A robot's cables must climb from its base, pass over the shoulder and drop down the joint's axis. This piece carries them there, and holds the joint's upper bearing. Measure from the shoulder axis and the base's top face.
- Base: M8 screws from below at (149, 0) and (192, ±23.5), 5 mm dowels at (199, ±11), 34 mm cable hole at x 175.
- The arm turns beneath, its top at 143 mm, and swings ±144°; its flanks lie 55 mm off its centreline.
- Bearing spigot: shank 64.5 mm, flange 92 mm seated at 156 mm, four M5 on 79. The bearing centres it, so it needs 0.7 mm of play all round.
- Two rubber stops, 32 × 66 mm and 21 to 28.5 mm thick, centred 57.5 mm up, meet the arm 155 mm from the axis with up to 16 kN. Each has two M4, 41 mm apart.
- Cable anchor: two M4 at (135, ±24), 169 mm up.
- Accessories: a pad on each side of the head at (83, ±59), 156 mm up, with two M4, 12 mm apart.
- A cover, drawn later to suit, closes the top.
- Quantity: 600 a year.

The cable way turns a corner inside the piece, from an upright post into a flat head. That asks for a core, so it is a sand casting in A356, heat treated to T6 and then milled at foot, spigot seat, anchor seats and cover face.

The post is a wedge that points at the joint. Its two faces slant by 27.5°, which leaves the arm room to swing and gives each stop a flat seat. Nose and slanted walls are 8 mm thick because a stop can push with 16 kN; the rear wall is 5 mm. At the foot a 23 mm sole holds M8 threads 17 mm deep.

One dowel sits in a hole and the other in a slot that points at it, so their spacing needs no close tolerance. The head's floor is 10 mm thick, with a 66 mm bore that leaves the spigot 0.75 mm all round. The head is open at the top, so the cables can be laid in and tied.

The model, in CadQuery:

```python
"""Shoulder duct. z = 0 is the underside of its head, 146 above the base's top face.

The elbow has a like duct, to which the ELBOW names belong; its stop angle sets the slant of both posts.
"""

import math
import cadquery as cq

ELBOW_STOP = 152.5
LEAD_IN = 0.5
PITCH = {3: 0.5, 4: 0.7, 5: 0.8, 6: 1, 8: 1.25, 10: 1.5}
TAP_DRILL = {3: 2.5, 4: 3.3, 5: 4.2, 6: 5, 8: 6.8, 10: 8.5}


def ring(circle, count, first=0, x=0):
    """Places on a bolt circle."""
    turns = [math.radians(first + 360 * k / count) for k in range(count)]
    return [(x + circle / 2 * math.cos(t), circle / 2 * math.sin(t)) for t in turns]


def paired(*spots):
    """Each place with its mirror image across y = 0."""
    return [(x, side * y) for x, y in spots for side in ((-1, 1) if y else (1,))]


FORK_GAP = 3
SPIGOT_D = 66
SPIGOT_SCREWS = ring(79, 4, 45)
BASE_TOP = 313
ARM_TOP = 456
SHOULDER_DUCT_Z = ARM_TOP + FORK_GAP
HEAD_ROWS = [(0, 0, 75, 198, 35), (19, 0, 68, 196.8, 34.5), (25.5, 1, 64, 196.4, 34)]  # height, centre, radius, rear, half width there
HEAD_TOP, HEAD_FLOOR, HEAD_ROOM = HEAD_ROWS[-1][0], 10, (3, 52, 190, 23)
POST_FRONT, POST_NOSE, POST_WEDGE, POST_LEAN, POST_FLARE, POST_WALL, POST_SOLE = 140, 8, 180 - ELBOW_STOP, 0.064, 0.03, 5, 23
POST_CORNER, DUCT_CORNER, POST_BLEND, POST_LIP = 8, 2, 5, 1.5
PAD_WALL = 8  # nose and slanted walls behind the rubber stops
POST_SCREWS, POST_DOWELS, POST_THREAD = paired((149, 0), (192, 23.5)), paired((199, 11)), 17
WAY_X, WAY_D, DOWEL_D, DOWEL_LONG = 175, 34, 5, 14
DOWEL_DEEP, DOWEL_SLOT = DOWEL_LONG / 2 + 1, 6  # of two dowels, one meets a hole and the other a slot
GATE_RELIEF, CAP_GATE_X = (4, 14, 0.6), HEAD_ROWS[-1][3] - 0.6  # width, length and depth of the pocket under a cover's gate
CAP_SCREWS, CAP_THREAD = paired((-55, 0), (0, 58.5), (82, 47.5), (176, 31)), 8
SIDE_PAD_X, SIDE_PAD_Y, SIDE_PAD_Z, SIDE_PAD_SPAN, ACCESSORY_THREAD = 83, 59, 10, 12, 8
STOP_PAD_AT = 29
STOP_PAD_Z = -88.5
STOP_PAD_SPAN = 41
ANCHOR_X = 135
ANCHOR_Y = 24
ANCHOR_Z = 23
SHOULDER_POST = SHOULDER_DUCT_Z - BASE_TOP


def places(spots, z, down=False):
    """A place at each spot on the height z; its own z axis leaves the face."""
    return [cq.Location((x, y, z), (0, 1, 0), 180 if down else 0) for x, y in spots]


def filleted(wire, radius, x=None):
    """Rounds the corners of a flat wire: all of them, or those at x."""
    face = cq.Face.makeFromWires(wire)
    corners = [v for v in face.Vertices() if x is None or abs(v.X - x) < 1e-4]
    return face.fillet2D(radius, corners).outerWire()


def polygon(points, z):
    return cq.Wire.makePolygon([(x, y, z) for x, y in points], close=True)


def centred(size, radius, z=0):
    x, y = size[0] / 2, size[1] / 2
    return filleted(polygon([(-x, -y), (x, -y), (x, y), (-x, y)], z), radius)


def teardrop(z, centre, radius, rear, half, corner, crown=0):
    """A circle with two tangents that run back to a straight rear edge; crown is that edge's draft."""
    turn = math.atan2(half, rear - centre) + math.acos(radius / math.hypot(half, rear - centre))
    x, y = centre + radius * math.cos(turn), radius * math.sin(turn)
    outline = (
        cq.Workplane("XY", origin=(0, 0, z))
        .moveTo(x, y)
        .threePointArc((centre - radius, 0), (x, -y))
        .lineTo(rear, -half)
    )
    if crown:
        outline = outline.lineTo(rear + crown, 0)
    return filleted(outline.lineTo(rear, half).close().val(), corner, rear)


def loft(sections, ruled=False):
    return cq.Workplane(obj=cq.Solid.makeLoft(sections, ruled))


def revolved(*profile):
    """A profile (radius, z), revolved about z."""
    return cq.Workplane("XZ").polyline(profile).close().revolve(360, (0, 0, 0), (0, 1, 0))


def sink(body, tool, at):
    for place in at:
        body = body.cut(cq.Workplane(obj=tool.val().moved(place)))
    return body


def drill_depth(size, thread):
    return thread + 2.5 * PITCH[size]


def tapped(body, size, thread, at):
    """A blind thread with its deeper drilled hole."""
    core, deep = TAP_DRILL[size] / 2, drill_depth(size, thread)
    tool = revolved((0, 2), (0, -deep - core * math.tan(math.radians(20))), (core, -deep), (core, -thread), (size / 2, -thread), (size / 2, 2))
    return sink(body, tool, at)


def dowelled(body, deep, at):
    """A blind H7 hole for a dowel, with its deeper drilled hole."""
    r, core = DOWEL_D / 2, DOWEL_D / 2 - 0.1
    tool = revolved((0, 2), (0, -deep - 1 - core * math.tan(math.radians(20))), (core, -deep - 1), (core, -deep), (r, -deep), (r, 2))
    return sink(body, tool, at)


CAST_DRAFT = math.tan(math.radians(1.1))
WEDGE = math.radians(POST_WEDGE)
SIDE_PADS = [
    cq.Location(cq.Plane(origin=(SIDE_PAD_X, side * SIDE_PAD_Y, SIDE_PAD_Z), xDir=(1, -side * 0.2, 0), normal=(0.2, side, 0)))
    for side in (-1, 1)
]
SIDE_PAD_HOLES = [pad * cq.Location((way * SIDE_PAD_SPAN / 2, 0, 0)) for pad in SIDE_PADS for way in (-1, 1)]
ANCHOR_SEAT, ANCHOR_PAST = 16, 3  # the anchor's milled seat, and how far past its screws it runs
ANCHOR_BOSSES = paired((ANCHOR_X, ANCHOR_Y))


def on_wedge(along, z):
    """A place on each slanted face of the post, with its y axis upright."""
    x, y = POST_FRONT + along * math.cos(WEDGE), POST_NOSE + along * math.sin(WEDGE)
    return [
        cq.Location(
            cq.Plane(
                origin=(x, side * y, z),
                xDir=(-side * math.cos(WEDGE), -math.sin(WEDGE), 0),
                normal=(-math.sin(WEDGE), side * math.cos(WEDGE), 0),
            )
        )
        for side in (-1, 1)
    ]


STOP_PADS = on_wedge(STOP_PAD_AT, STOP_PAD_Z)
STOP_PAD_HOLES = [pad * cq.Location((0, way * STOP_PAD_SPAN / 2, 0)) for pad in STOP_PADS for way in (-1, 1)]


def post_outline(z, flare=0):
    """flare moves the nose and the slanted faces outward."""
    rear, half = HEAD_ROWS[0][3] - POST_LEAN * z, HEAD_ROWS[0][4] + 0.4 - POST_FLARE * z
    front, nose = POST_FRONT - flare, POST_NOSE + flare * math.tan(math.pi / 4 - WEDGE / 2)
    upper = [(front, nose), (front + (half - nose) / math.tan(WEDGE), half), (rear - 0.2, half - 0.02 * (rear - front) / 2)]
    outline = polygon([(front - 0.06 * nose, 0), *[(x, -y) for x, y in upper], (rear + 0.5, 0), *upper[::-1]], z)
    return filleted(filleted(outline, POST_CORNER, front), DUCT_CORNER, upper[-1][0])


def post_blend(z, way):
    """The hollow blend with which the post meets the face at z; way points along the post."""
    turns = [math.radians(turn) for turn in (15, 40, 65, 90)]
    return [post_outline(z + way * POST_BLEND * (1 - math.cos(t)), POST_BLEND * (1 - math.sin(t))) for t in turns]


def post_hollow(z, inset):
    front, rear = POST_FRONT + inset, HEAD_ROWS[0][3] - POST_LEAN * z - POST_WALL
    upper = [(x, POST_NOSE - inset / math.cos(WEDGE) + (x - POST_FRONT) * math.tan(WEDGE)) for x in (front, rear)]
    return filleted(polygon([*[(x, -y) for x, y in upper], *upper[::-1]], z), 3)


def duct_skin(post):
    skin = loft([teardrop(*row, DUCT_CORNER, 0.7) for row in HEAD_ROWS], ruled=True)
    # the underside rises toward both sides, for draft
    under = (
        cq.Workplane("YZ", origin=(-90, 0, 0))
        .polyline([(0, 0), (-100, 100 * CAST_DRAFT), (-100, -10), (100, -10), (100, 100 * CAST_DRAFT)])
        .close()
        .extrude(300)
    )
    skin = skin.cut(under)
    foot, neck = post_blend(POST_LIP - post, 1), post_blend(0, -1)
    flare = POST_BLEND * (1 - math.sin(math.radians(15)))
    for sections in ([post_outline(-post, flare), foot[0]], foot, [foot[-1], neck[-1]], neck, [neck[0], post_outline(2, flare)]):
        skin = skin.union(loft(sections))
    for pad in SIDE_PADS:  # accessory pads
        skin = skin.union(loft([centred((22, 9), 4.4).moved(pad), centred((28, 14), 6.9, -7).moved(pad)], ruled=True))
    return skin


def duct_room(post):
    room = (
        cq.Workplane("XY", origin=(0, 0, HEAD_FLOOR))
        .add(teardrop(HEAD_FLOOR, *HEAD_ROOM, 6))
        .toPending()
        .extrude(HEAD_TOP + 10 - HEAD_FLOOR)
        .faces("<Z")
        .edges()
        .fillet(2)
    )
    anchor_bosses = (
        cq.Workplane("XY")
        .pushPoints([(x, y + math.copysign(20, y)) for x, y in ANCHOR_BOSSES])
        .slot2D(40 + 10, 10, 90)
        .extrude(ANCHOR_Z)
    )
    hollow = loft([post_hollow(z, PAD_WALL) for z in (POST_SOLE - post, HEAD_FLOOR + 2)], ruled=True)
    way = cq.Workplane("XY", origin=(WAY_X, 0, -post - 10)).circle(WAY_D / 2).extrude(POST_SOLE + 11)
    spigot = cq.Workplane("XY", origin=(0, 0, -10)).circle(SPIGOT_D / 2).extrude(HEAD_FLOOR + 11)
    return room.cut(anchor_bosses).union(hollow).union(way).union(spigot)


post = SHOULDER_POST

part = duct_skin(post).cut(duct_room(post))

# spigot seat with a lead-in at its mouth, and its screws
r = SPIGOT_D / 2
part = sink(part, revolved((0, 0), (0, -2), (r, -2), (r, -LEAD_IN), (r + LEAD_IN, 0)), places([(0, 0)], HEAD_FLOOR))
part = part.cut(cq.Workplane("XY", origin=(0, 0, -1)).pushPoints(SPIGOT_SCREWS).circle(5 / 2).extrude(HEAD_FLOOR + 1))

# anchor seat
part = part.cut(
    cq.Workplane("XY", origin=(ANCHOR_X, 0, ANCHOR_Z))
    .slot2D(2 * (ANCHOR_Y + ANCHOR_PAST) + ANCHOR_SEAT, ANCHOR_SEAT, 90)
    .extrude(HEAD_TOP - ANCHOR_Z)
)

part = tapped(part, 3, CAP_THREAD, places(CAP_SCREWS, HEAD_TOP))
part = tapped(part, 4, ACCESSORY_THREAD, places(ANCHOR_BOSSES, ANCHOR_Z) + SIDE_PAD_HOLES)
part = tapped(part, 8, POST_THREAD, places(POST_SCREWS, -post, True))
part = dowelled(part, DOWEL_DEEP, places(POST_DOWELS[:1], -post, True))

# H7 across, and long toward the other dowel, so that it only clocks the piece
part = part.cut(
    cq.Workplane("XY", origin=(*POST_DOWELS[1], -post)).slot2D(DOWEL_SLOT, DOWEL_D, 90).extrude(DOWEL_DEEP)
)

# room in the seat for what is left of a cover's gate
wide, long, deep = GATE_RELIEF
part = part.cut(cq.Workplane("XY", origin=(CAP_GATE_X, 0, HEAD_TOP)).slot2D(long, wide, 90).extrude(-deep))

# rubber stops
stop_hole = cq.Workplane("XY", origin=(0, 0, -PAD_WALL - 1)).circle(4 / 2).extrude(PAD_WALL + 3)
part = sink(part, stop_hole, STOP_PAD_HOLES)

result = part
```
